The upper control arm of an orchard vehicle is a 40 x 40 x 2 mm steel tube that folds at an elbow. Two identical pieces line its cross holes, one for the pivot bolt and one for the locking pin.

- The holes are 30 mm apart along the arm, and the lower one is 12 mm from the tube's end. They are cut to suit the piece.
- Pivot: an M10 bolt that clamps the arm between friction discs on both faces. The tube must not be squashed.
- Lock: a hardened 10 mm pin that enters by 8.7 mm from one side.
- A hand pushes with 100 N on the control box, 0.8 m from the pivot.
- It is welded to the tube and painted with it.
- 120 a year.

The locking pin decides this piece. A push of 100 N at 0.8 m becomes 100 × 0.8 / 0.03 = 2.7 kN at the pin. On one 2 mm tube wall that would be 133 MPa, and the hole would soon wear oval. In a sleeve the pin bears over 8.7 mm, and the pressure falls to 31 MPa.

It is a plain ring turned from S355 bar, which welds well to the tube. It is 40 mm long, flush with both faces, so the clamped bolt presses on the sleeve and not on the hollow tube. The welds round its ends are ground flush, because the friction discs lie on them at the pivot.

The bore is 10.2 mm, close enough for both bolt and pin. It is plugged while the arm is painted: 0.08 mm of paint a side would leave 10.04 mm, and the 10 mm pin could jam. The outside is 15.8 mm, for a 16 mm hole. That gives a 2.8 mm wall and still leaves 4 mm of tube between the lower hole and the end.

The part in CadQuery (millimetres):

```python
"""Pivot sleeve."""

import cadquery as cq

PIVOT_DRILL = 10.2
SLIP = 0.2  # of a pin or sleeve in its hole
UPPER = 40
PIVOT_SLEEVE = (16, PIVOT_DRILL)  # welded through the upper arm, for its bolt and its plunger


def crush_sleeve(seat, bore, length):
    """It is welded through a tube, which a bolt then can't squash."""
    return cq.Workplane("XY").circle((seat - SLIP) / 2).circle(bore / 2).extrude(length)


result = crush_sleeve(*PIVOT_SLEEVE, UPPER)
```
